A small field robot carries its upper body above its chassis on four of these, one at each corner.

- Heights count from the chassis rail's lower edge. Three rails stand one above the other with their outer faces in one plane: 0 to 25, 86 to 111 and 226 to 251 mm.
- Behind each rail lies one M4 thread at mid-height: 12.5, 98.5 and 238.5 mm, on one vertical line.
- The uppermost part of the body is pressed down onto the parts below before its screw is tightened. It needs at least 0.5 mm of freedom up and down there.
- A tyre runs 22 mm outside the rails' faces.
- Load on each: 30 N downward in a jolt, and 7 N sideways at the top thread when the robot skids round.
- Outdoors, in mud and rain.
- 40 a year.

All three faces lie in one plane, so a straight flat bar does the job without a bend or a weld. I saw 25 × 3 mm 6063-T6 to 251 mm, which covers all three rails from edge to edge. The holes are drilled in a jig, because their spacing sets the height of the whole body, and the bar is anodised against mud.

The sideways load decides, since the bar is thin that way. Even if only the lowest screw held it, 7 N × 226 mm = 1.6 N m would give about 51 MPa across the 4.5 mm hole, which this alloy bears easily.

The two lower holes are 4.5 mm. The top one is 5.5 mm: an M4 screw can then shift 0.75 mm each way, so the body can be pressed home first. With 3 mm of bar and a low screw head, the tyre stays well clear.

CAD program (FreeCAD, mm):

```python
"""Upright. The top hole is a size larger, so that the top tier can be pressed down on the others before it is screwed."""

import FreeCAD as App
import Part
from FreeCAD import Vector

CLEAR = {2.5: 2.9, 3: 3.4, 4: 4.5, 5: 5.5}
ANGLE = 25
FLAT_BAR = 3
BOTTOM_Z, MIDDLE_Z, TOP_Z = 149, 260, 400
UPRIGHT_HOLES = (BOTTOM_Z + ANGLE / 2, MIDDLE_Z - ANGLE / 2, TOP_Z - ANGLE / 2)

RIGHT = Vector(1, 0, 0)

part = Part.makeBox(FLAT_BAR, ANGLE, TOP_Z - BOTTOM_Z, Vector(-FLAT_BAR / 2, -ANGLE / 2, 0))
for z, d in zip(UPRIGHT_HOLES, (CLEAR[4], CLEAR[4], CLEAR[5])):
    part = part.cut(Part.makeCylinder(d / 2, FLAT_BAR, Vector(-FLAT_BAR / 2, 0, z - BOTTOM_Z), RIGHT))

result = part
Part.show(result)
```
